- A robot's open head nods on two struts. This is the left one, which the neck's pitch drive turns.
- Datum: the pitch axis, along x (left positive); y back, z up.
- Drive output: flange at x = 25, facing left, with four M3 threads on a 26 circle at 45 degrees, a pilot of 16, and two 3 mm dowels at z = ±13; pilot and dowels stand 3 proud.
- Head plate: its underside rests on the strut at z = 143. Two M3 screws come down through it at x = 49.5, y = 8 and 18.
- Three sensor leads, 4, 4.5 and 3 mm thick, climb side by side along the strut's inner side. They should lie sheltered.
- Loads: 12 N m from the drive, and a head of about 1.5 kg.
- The strut is in plain view and within reach. 100 a year.

From the flange at x = 25 the strut has to step out to the plate's screws at 49.5. I mill it from 6061 plate with a round boss, 36 across and 18 long, which reaches in to the drive. The blade itself is 13 mm thick.

Four M3 screws go in from outside, deep in counterbores, and clamp 19 mm. The pilot and two dowel holes place the strut on the flange.

The blade narrows from a 22 mm radius round the axis to 20 mm under the plate, where two M3 threads go in 9 deep. A groove in the inner side, 12 wide and 9 deep, takes the three leads next to each other, 11.5 mm in all, and leaves a 4 mm skin outside. Even there 12 N m causes less than 20 MPa, so the softer alloy is enough. Tumbling breaks the edges before anodising.

The model, in OpenSCAD:

```openscad
// Drive strut. Left strut of the head, on the pitch output.

$fn = 96;
eps = 0.01;

M3_PITCH = 0.5;  // ISO 261
M3_CLEAR = 3.4;  // ISO 273, medium
M3_SINK = 6.5;
LEAD_IN = 0.5;
SLIP = 0.1;

OUTPUT_PROUD = 2;
PILOT_PROUD = 3;

// Forearm drive
drive_length = 46;
output_circle = 26;
pilot = 16;  // pilot of the output
dowel = 3;

STRUT_X = [43, 56];
STRUT_TOP = 143;
STRUT_BACK = 13;
STRUT_HALF = 10;

output_grip = 19;
boss_d = 36;
tap_depth = 9;
core_depth = 10.5;

face = drive_length / 2 + OUTPUT_PROUD;

// Direction from the centre of circle p to where the belt leaves it for circle q.
function run(p, q) =
    atan2(q[1] - p[1], q[0] - p[0])
    - acos((p[2] - q[2]) / norm([q[0] - p[0], q[1] - p[1]]));

function wrap(a) = (a % 360 + 360) % 360;

// Points of the belt on circle c, from direction a through the angle sweep.
function bend(c, a, sweep) =
    let (n = ceil(abs(sweep) / 360 * $fn))
    [for (k = [0 : n])
        let (t = a + sweep * k / n)
        [c[0] + c[2] * cos(t), c[1] + c[2] * sin(t)]];

// The outline of a belt drawn anticlockwise round circles (u, v, r); a negative radius is a hollow, 0 a corner.
module belt(circles) {
    n = len(circles);
    polygon([
        for (i = [0 : n - 1])
            let (
                c = circles[i],
                before = run(circles[(i + n - 1) % n], c),
                after = run(c, circles[(i + 1) % n]),
                sweep = wrap(after - before) - (c[2] < 0 ? 360 : 0)
            )
            each (c[2] == 0 ? [[c[0], c[1]]] : bend(c, before, sweep))
    ]);
}

// Places a YZ profile at a level along x, its height toward +x.
module along_x(level) {
    translate([level, 0, 0]) rotate([90, 0, 90]) children();
}

module strut_blank() {
    difference() {
        along_x(STRUT_X[0])
            linear_extrude(STRUT_X[1] - STRUT_X[0])
                belt([
                    [0, 0, 22],
                    [STRUT_BACK + STRUT_HALF, STRUT_TOP, 0],
                    [STRUT_BACK - STRUT_HALF, STRUT_TOP, 0],
                    [STRUT_BACK - STRUT_HALF - 20, 44, -20]
                ]);

        // Pocket, open toward the head
        along_x(STRUT_X[0] - eps)
            linear_extrude(STRUT_X[1] - 4 - STRUT_X[0] + eps)
                hull()
                    for (z = [44 + 6, STRUT_TOP - 18 - 6])
                        translate([STRUT_BACK, z]) circle(6);

        // Blind tapped holes for the head plate
        for (y = [STRUT_BACK - 5, STRUT_BACK + 5])
            translate([(STRUT_X[0] + STRUT_X[1]) / 2, y, STRUT_TOP]) {
                translate([0, 0, -tap_depth])
                    cylinder(d = 3, h = tap_depth + eps);
                translate([0, 0, -core_depth])
                    cylinder(d = 3 - M3_PITCH, h = core_depth + eps);
            }
    }
}

// What a link needs on a drive's output: the bolt circle, the pilot bore and two dowel holes.
module output_face() {
    thickness = STRUT_X[1] - face;
    bore = pilot + SLIP;

    along_x(face) {
        // Clearance holes, counterbored from the heads' seat outward
        for (a = [45 : 90 : 315])
            rotate(a) translate([output_circle / 2, 0, 0]) {
                translate([0, 0, -eps])
                    cylinder(d = M3_CLEAR, h = output_grip + 2 * eps);
                translate([0, 0, output_grip])
                    cylinder(d = M3_SINK, h = thickness - output_grip + 1);
            }

        // Pilot bore with its lead-in
        translate([0, 0, -1])
            cylinder(d = bore, h = thickness + 2);
        translate([0, 0, -eps])
            cylinder(r1 = bore / 2 + LEAD_IN + eps, r2 = bore / 2, h = LEAD_IN + eps);

        // Dowel holes
        for (v = [-1, 1])
            translate([0, v * output_circle / 2, -eps])
                cylinder(d = dowel + SLIP, h = PILOT_PROUD + 1 + eps);
    }
}

difference() {
    union() {
        strut_blank();
        along_x(face) cylinder(d = boss_d, h = STRUT_X[0] - face + 1);
    }
    output_face();
}
```
